Design the closing half of a switch mechanism's housing, for 30,000 switches a year in indoor cabinets. Datum, in mm: lever and hub axis x 0, z 0; mounting face y 0.
- The shell meets it at x 4.5 and takes four 2.9 × 19 screws at y 32 and 93, z ±38. An end bracket stands at x 29.5.
- Two keys from behind and two feet of a side wall from the front tie it to the bracket. They are tapered H sections, 10 × 5 with a 1.8 web, about 16 deep, centred on x 29, z ±41. Their barbs catch in the lid's side: the keys' at y 26, z ±41, the wall's at y 50, z ±27.
- The lever's shaft is 13.9 across at y 32. It drives a pinion on its -x side through mitre teeth at y 43. At 9.1 Nm and 11.3 mean radius they push the shaft sideways with 800 N, and toward +x with about 270 N.
- A gear saddle, x -3.8 to -7.3, closes round the shaft. It has slots 3.2 × 6.2 at z ±16.
- The lever's crank, 7.2 wide, y 47 to 55.5, swings 65° either side of a line 7° off vertical, whose upper end leans toward +x.
- The hub's wings, 34 × 6, y 72 to 76, swing 67.5° either side of vertical under 9.1 Nm.
- Spring seats turn on 3.9 trunnions at y 56.7, z ±41; lever journal 12.1 at y 5.5, hub journals 22 at y 77.5 and 12.7 at y 108.
- 35 mm hat rail behind. Its latch, 16 wide and centred on x 4.5, slides 3.5 down against a 4.5 mm spring at y 14.2, and has an 8.5 wide pull tab through the underside. A rubber pad, 16 × 5.2 × 1.5, lies on y 5.4 at z 12.7.
- A hood's two hooks, x -4 to 10, z ±41.4 to ±42.9, snap in through the front wall at y 107 to 109.

The gears try to push the lever's shaft away from the pinion, toward this half. So the lid carries the shaft's middle bearing: a web about 4 mm thick that reaches across from the side wall, with a round seat of 14.1 mm for the 13.9 mm shaft. It stands 11 mm from the middle of the teeth, where the 800 N acts.

Two tenons, 3 mm thick, run from the web into the saddle's slots. They line the saddle up as the lid goes on, and hold it against sideways force.

The lid is injection moulded in PA6-GF30 V0, with 2 mm walls and slides for the key slots. Tongues on its seam reach to the middle of each split bearing and close it.

Wedges stop one crank and one wing, while the shell stops the opposite ones, so the bearings are spared. Each wing brings 9.1 Nm / (2 × 14.7 mm), about 310 N.

The screw heads sit in deep bores, 7.5 mm from the seam, which leaves 11.5 mm of a 19 mm screw in the shell.

CAD program (CadQuery, mm):

```python
"""Mechanism lid."""

from math import cos, radians, sin, tan
import cadquery as cq

GAP = 3
HALF, DEPTH, WALL, DRAFT = 47.5, 60, 2, 0.6
AXIS_Y = 32
RAIL, FLOOR, HOOK_Y, HOOK_Z, LEDGE_Y, GROOVE = 35.2, 4.5, 3.2, 16, 3.1, 6.5  # DIN foot for the hat rail IEC 60715 TH 35
KEY_Z, KEY_L, KEY_H, KEY_WEB, KEY_HEAD, KEY_DEEP = 41, 10, 5, 1.8, 2, 16
KEY_BARB, WALL_BARB, BARB_Z, BARB_W = 26, 50, 27, 6  # barbs of the keys and the side wall
SCREW_SEAT = 7.5
MECH_SEAM = 4.5
NOSE = 109
MECH_STEPS = [(DEPTH, 27.5), (83, 23.5), (NOSE, 15)]
MECH_SCREWS = [(y, z) for y in (32, 93) for z in (38, -38)]
TURN = 90
TEST = 45
SWING, DEAD = 130, 72  # dead centre comes with the handle 73 degrees from OFF on closing, and 26 on opening
GEAR_BACK = 15
CRANK_W = 7.2
ANCHOR = 41
CRANK_Y = AXIS_Y + GEAR_BACK
TOGGLE_Y = 56.7
SEAT_D = 15.4
WEB_T = 2.8
LEVER_D = 14.2
CUP_D = 22
CUP_Y = 72
WING_W = 6
WING_T = 4
SADDLE_L, SADDLE_X, TENON_T, TENON_Z = 50, 3.8, 3, (13, 19)
REST_R = 11
SHAFT_D = 12.6
LATCH_W, TAB_W, LATCH_TRAVEL, LATCH_SPRING_Y, SHELF_Z, HEEL_Z = 16, 8.5, 3.5, 14.2, -24.6, -31
PAD_FLOOR = FLOOR + 0.9
FOOT_Y = FLOOR - 5.5
# Outlines in y and z run clockwise
BACK = [(0, -HALF), (0, -37), (GROOVE, -35), (GROOVE, -23), (LEDGE_Y, -22.5), (LEDGE_Y, -RAIL / 2), (FLOOR, -RAIL / 2), (FLOOR, RAIL / 2), (HOOK_Y, RAIL / 2),
        (HOOK_Y, HOOK_Z + 0.5), (HOOK_Y - 0.5, HOOK_Z), (0.8, HOOK_Z), (0.8, 28), (0, 28), (0, HALF)]
HOOK_GROOVE = [(-4.9, 20), (-4.9, 35), (GROOVE, 35), (GROOVE, 22)]  # behind the hook, with its last corner rounded
GROOVE_R = 4
ROOM = [(WALL, WALL - HALF), (WALL, -38.5), (GROOVE + WALL, -36.5), (GROOVE + WALL, -21.5), (GROOVE, -19.5), (GROOVE, 19.5), (GROOVE + WALL, 21.5),
        (GROOVE + WALL, 37), (WALL, 37), (WALL, HALF - WALL)]
BOTH = (1, -1)


def polar(r, angle):
    return r * cos(radians(angle)), r * sin(radians(angle))


def inset(points, distance):
    """Moves the sides of a clockwise polygon inwards."""
    normals = []
    for (x0, y0), (x1, y1) in zip(points, points[1:] + points[:1]):
        length = ((x1 - x0) ** 2 + (y1 - y0) ** 2) ** 0.5
        normals.append(((y1 - y0) / length, (x0 - x1) / length))
    moved = []
    for k, (x, y) in enumerate(points):
        (ax, ay), (bx, by) = normals[k - 1], normals[k]
        scale = distance / (1 + ax * bx + ay * by)
        moved.append((x + scale * (ax + bx), y + scale * (ay + by)))
    return moved


def drafted(x, points, depth):
    """Extrudes an outline along x, narrowing by the mould's draft and keeping all corners sharp."""
    near = [cq.Vector(x, *p) for p in points]
    far = [cq.Vector(x + depth, *p) for p in inset(points, abs(depth) * tan(radians(DRAFT)))]
    loops = [near, far]
    for k in range(len(points)):
        loops.append([near[k - 1], near[k], far[k], far[k - 1]])
    faces = [cq.Face.makeFromWires(cq.Wire.makePolygon(loop, close=True)) for loop in loops]
    return cq.Workplane(obj=cq.Solid.makeSolid(cq.Shell.makeShell(faces)))


def block(x, y0, y1, z0, z1, depth):
    """A drafted rib, tongue or pocket."""
    return (
        cq.Workplane("YZ", origin=(x, (y0 + y1) / 2, (z0 + z1) / 2))
        .rect(abs(y1 - y0), abs(z1 - z0))
        .extrude(depth, taper=DRAFT)
    )


def peg(x, y, z, d, depth):
    """A drafted boss, peg or cored hole."""
    tip = d / 2 - abs(depth) * tan(radians(DRAFT))
    return cq.Workplane(obj=cq.Solid.makeCone(d / 2, tip, abs(depth), cq.Vector(x, y, z), cq.Vector(depth, 0, 0)))


def bore(y, z, r, length):
    """A cylinder along y, centred on its place."""
    return cq.Workplane("XZ", origin=(0, y, z)).circle(r).extrude(length / 2, both=True)


def keys(x, y, depth):
    """The H section that ties two modules together, tapered as a wedge."""
    reach = (KEY_L - KEY_HEAD) / 2
    return (
        cq.Workplane("XZ", origin=(x, y, 0))
        .pushPoints([(0, s * KEY_Z) for s in BOTH])
        .rect(KEY_L - KEY_HEAD, KEY_WEB)
        .extrude(-depth, taper=DRAFT)
        .pushPoints([(t * reach, s * KEY_Z) for t in BOTH for s in BOTH])
        .rect(KEY_HEAD, KEY_H)
        .extrude(-depth, taper=DRAFT)
    )


def key_slots(x, front):
    return keys(x, DEPTH, -KEY_DEEP - 0.5) if front else keys(x, FOOT_Y, KEY_DEEP + 1.5)


def module_body():
    body = None
    for front, end in MECH_STEPS:
        step = drafted(MECH_SEAM, [*BACK, (front, HALF), (front, -HALF)], end - MECH_SEAM)
        body = step if body is None else body.union(step)
    # The groove behind the hook widens towards the side wall
    start = MECH_STEPS[0][1] + 1
    growth = (start - MECH_SEAM) * tan(radians(DRAFT))
    corners = inset(HOOK_GROOVE, -growth)
    profile = (
        cq.Sketch()
        .polygon([corners[0], *corners[::-1]])
        .vertices(">(1,-1,0)")
        .fillet(GROOVE_R + growth)
        .reset()
    )
    groove = cq.Workplane("YZ", origin=(start, 0, 0)).placeSketch(profile).extrude(MECH_SEAM - 1 - start, taper=DRAFT)
    return body.cut(groove)


def module_half(body):
    """Hollows a body and gives it its T-slots and screw bosses."""
    face = MECH_STEPS[0][1]
    # corners that hold the T-slots
    corner, low, high = 36.99, KEY_DEEP + 2, DEPTH - KEY_DEEP - 2
    room = [(WALL + GROOVE * (38.5 - corner) / 2, -corner), *ROOM[2:7], (GROOVE + WALL, corner),
            (low, corner), (low, HALF - WALL), (high, HALF - WALL), (high, corner), (DEPTH - WALL, corner),
            (DEPTH - WALL, -corner), (high, -corner), (high, WALL - HALF), (low, WALL - HALF), (low, -corner)]
    part = body.cut(drafted(MECH_SEAM, room, face - WALL - MECH_SEAM))
    for k, (front, end) in enumerate(MECH_STEPS):
        room = [*ROOM, (front - WALL, HALF - WALL), (front - WALL, WALL - HALF)]
        part = part.cut(drafted(MECH_SEAM, room, end - (WALL if k else 5.2) - MECH_SEAM))
    for y, z in MECH_SCREWS:
        wall = next(end for front, end in MECH_STEPS if y < front)
        part = part.union(peg(wall - 1, y, z, 9.4, MECH_SEAM - wall + 1))
        part = part.cut(peg(MECH_SEAM, y, z, 3.4, wall - 1.8 - MECH_SEAM))
        part = part.cut(peg(wall, y, z, 6.4, MECH_SEAM + SCREW_SEAT - wall))
    for front in (False, True):
        part = part.cut(key_slots(face + GAP / 2, front))
    return part


REAR_WEB, FRONT_WEB, HUB_WEB = TOGGLE_Y - SEAT_D / 2 - 0.3 - WEB_T, TOGGLE_Y + SEAT_D / 2 + 0.3, CUP_Y + WING_T + 0.25


def mech_body():
    face = MECH_STEPS[0][1]
    body = module_body()
    rooms = (KEY_BARB - 0.2, KEY_BARB + 2.5, KEY_Z, KEY_H), (WALL_BARB - 2.5, WALL_BARB + 0.2, BARB_Z, BARB_W)
    for y0, y1, z, width in rooms:
        for s in BOTH:
            body = body.cut(block(face, y0, y1, s * z - width / 2 - 0.3, s * z + width / 2 + 0.3, -0.7))
    return body.cut(block(face, FLOOR - 1, FLOOR + 0.5, 12.5, HOOK_Z - 0.2, -4))  # shallow step at this end of the rail's floor


def arm_stop(floor, tip, y0, y1, angle, swing, width):
    """A wedge on a side wall; a double arm of that width lands on one flank at each end of its swing."""
    half = 90 - swing / 2
    x, z = polar(width / 2 / sin(radians(half)), angle)
    return (
        cq.Workplane("XZ", origin=(x, y1 + 1, z))
        .polyline([(0, 0), polar(30, angle - half), polar(30, angle + half)])
        .close()
        .extrude(y1 - y0 + 2)
        .intersect(block(floor, y0, y1, -20, 20, tip - floor))
    )


floor, inner = MECH_STEPS[0][1] - 1, HALF - WALL / 2
body = mech_body()

# Webs carry the spring seats and the hub, and keep the springs and their guides on the crank pins
webs = block(floor, HUB_WEB, HUB_WEB + WEB_T, -inner, inner, MECH_SEAM - floor)
for y in (REAR_WEB, FRONT_WEB):
    for s in BOTH:
        webs = webs.union(block(floor, y, y + WEB_T, s * 18.5, s * inner, MECH_SEAM - floor))
# Each half stops one crank of the lever and one wing of the hub, so that no bearing is loaded
webs = webs.union(arm_stop(floor, REST_R + 0.4, CRANK_Y + 3.5, CRANK_Y + 8, SWING / 2 - DEAD, SWING, CRANK_W - 0.1))
webs = webs.union(arm_stop(floor, 13, CUP_Y - 0.8, CUP_Y + 3.2, 0, TURN + TEST, WING_W))
webs = webs.intersect(body)

part = module_half(body)
# the lever's middle bearing, with two tenons for the gear saddle
edge = 0.05 - SADDLE_X
part = part.union(block(floor, AXIS_Y - 2.1, AXIS_Y + 2.1, 3.5 - SADDLE_L / 2, SADDLE_L / 2 - 3.5, edge - floor))
for s in BOTH:
    part = part.union(block(edge, AXIS_Y - TENON_T / 2, AXIS_Y + TENON_T / 2, s * TENON_Z[0], s * TENON_Z[1], -3.3))
part = part.cut(block(edge, AXIS_Y - 3, AXIS_Y + 3, -LEVER_D / 2, LEVER_D / 2, -edge))
part = part.cut(bore(AXIS_Y, 0, LEVER_D / 2 - 0.05, 6))
part = part.union(webs)
part = part.cut(key_slots(floor + 1 + GAP / 2, True))

# The seam steps to the middle of each bearing
bearings = [(FLOOR, WALL, 0, 12.3), (NOSE - WALL, WALL, 0, SHAFT_D + 0.7), (HUB_WEB + 0.25, WEB_T - 0.5, 0, CUP_D + 0.2)]
bearings += [(y + 0.25, WEB_T - 0.5, s * ANCHOR, 4.2) for y in (REAR_WEB, FRONT_WEB) for s in BOTH]
for y, thick, z, d in bearings:
    half = d / 2 + 2.2
    part = part.union(block(MECH_SEAM, y, y + thick, z - half + 0.1, z + half - 0.1, -MECH_SEAM))
    part = part.cut(bore(y + thick / 2, z, d / 2, thick + 0.8))

# Ways for the rail latch, its spring and the rail pad
latch_way = [(-1, -17), (HOOK_Y + 0.15, -17), (HOOK_Y + 0.15, -18.9), (5.2, -18.9), (GROOVE - 0.1, -20.5), (GROOVE + 0.1, -42.5), (-1, -42.5)]
part = part.cut(drafted(MECH_SEAM, latch_way, LATCH_W / 2 + 0.2))
part = part.cut(block(MECH_SEAM, -1, GROOVE + 0.5, -HALF - 1, -41, TAB_W / 2 + 0.2))
part = part.cut(block(MECH_SEAM, GROOVE - 1, GROOVE + WALL + 1, HEEL_Z - LATCH_TRAVEL - 0.05, SHELF_Z + 2.05, 4.2))
part = part.cut(block(MECH_SEAM, FLOOR - 1, PAD_FLOOR, 9.9, 15.5, LATCH_W / 2 + 0.1))
part = part.cut(cq.Workplane("XY", origin=(MECH_SEAM, LATCH_SPRING_Y, WALL - HALF)).circle(2.5).extrude(0.8, both=True))
for y0, y1, half in ((6.5, 9.5, 6), (36.5, 43, 2.8)):  # windows in the underside
    part = part.cut(block(MECH_SEAM, y0, y1, -HALF - 1, 3 - HALF, half))
for s in BOTH:
    part = part.cut(block(MECH_SEAM, NOSE - WALL - 1, NOSE + 1, s * 40.4, s * 43, 5.8))  # for the hood's hooks

result = part
```
